This lug hangs a spring cylinder from a robot's elbow shaft. Take the shaft's axis as datum.

A sealed spherical roller bearing, 50 × 90 × 28 mm, goes into the lug. Its outer ring must be held both ways. On one side of the inner ring the shaft steps up to 80 mm; on the other is a 70 mm nut. Neither may touch the lug.

The cylinder's end is a flat steel disc, 203 mm across and 98 mm from the axis. It has M12 holes 65 mm to either side of the bearing's mid-plane, for plugs with 17 mm hexagons that must stay within reach of a spanner.

The cylinder pulls straight away from the shaft with 7.3 to 16.7 kN, and rocks through about 23° at every cycle. Make 500 a year, for a hall that is hosed down.

The pull goes from a round eye into a flat disc, so the outline is a 59 mm radius round the bearing that widens to a straight foot 140 mm long. The foot is welded to the disc. S355 plate welds well, and milling gives outline and bearing seat from one block.

Thickness is 42 mm: the 28 mm bearing and 7 mm on each side. One side keeps a shoulder with an 82 mm bore, wider than shaft step and nut. The other has a circlip groove. The bearing is pressed in from the groove's side.

The cylinder is hung on the shaft with the lug's groove toward the 70 mm nut. Seated in its groove, the circlip reaches in to about 76 mm at its lugs, which leaves it 3 mm a side round the nut. Toward the 80 mm step it would reach 2 mm a side too far, and would keep the bearing off the step. The shoulder's 82 mm bore goes round the step instead, with 1 mm a side. The cylinder can be slid on either way round, so the fitter checks that the circlip is in sight before the nut goes on.

The wall beside the bearing is 14 mm, and 12 mm at the groove. Both sides together have about 1,220 mm², so 16.7 kN gives 14 MPa on average. That is low, as a welded part with a load at every cycle should be.

The lug's faces end 44 mm short of the plug holes' centres, which leaves the spanner its room.

The part in CadQuery (millimetres):

```python
"""Balancer ear."""

import math
import cadquery as cq

LEAD_IN = 1
PRESS = 0.03  # comes off the seat of a bearing's outer ring, which puts it in the middle of N7
BEARING_OUTER, BEARING_WIDTH = 90, 28  # sealed spherical roller BS2-2210
CIRCLIP = (93.5, 3)  # DIN 472: groove and thickness
EYE_WALL, EYE_LIP = 16, 7
CAN_FROM = 98
FOOT = 140
CORNER = 3

top = BEARING_WIDTH / 2 + EYE_LIP

# The outline is a band round the eye and the two corners of the foot
eye = BEARING_OUTER / 2 + EYE_WALL - 2
x, y = CAN_FROM - CORNER, FOOT / 2 - CORNER
a = math.atan2(y, x) + math.acos((eye - CORNER) / math.hypot(x, y))
eye_x, eye_y = eye * math.cos(a), eye * math.sin(a)
foot_x, foot_y = x + CORNER * math.cos(a), y + CORNER * math.sin(a)
mid_x, mid_y = x + CORNER * math.cos(a / 2), y + CORNER * math.sin(a / 2)

body = (
    cq.Workplane("XY")
    .moveTo(eye_x, eye_y)
    .threePointArc((-eye, 0), (eye_x, -eye_y))
    .lineTo(foot_x, -foot_y)
    .threePointArc((mid_x, -mid_y), (CAN_FROM, -y))
    .lineTo(CAN_FROM, y)
    .threePointArc((mid_x, mid_y), (foot_x, foot_y))
    .close()
    .extrude(top, both=True)
)

# The bearing's seat, with a lead-in, above the lip
seat = (BEARING_OUTER - PRESS) / 2
lip = (BEARING_OUTER - 8) / 2
bore = (
    cq.Workplane("XZ")
    .polyline([
        (0, -top),
        (lip, -top),
        (lip, -BEARING_WIDTH / 2),
        (seat, -BEARING_WIDTH / 2),
        (seat, top - LEAD_IN),
        (seat + LEAD_IN, top),
        (0, top),
    ])
    .close()
    .revolve(360, (0, 0), (0, 1))
)

groove_d, thick = CIRCLIP
circlip_groove = (
    cq.Workplane("XY", origin=(0, 0, BEARING_WIDTH / 2))
    .circle(groove_d / 2)
    .extrude(thick + 0.15)
)

result = body.cut(bore).cut(circlip_groove)  # this side is hung toward the shaft's nut; the step leaves a circlip no room
```
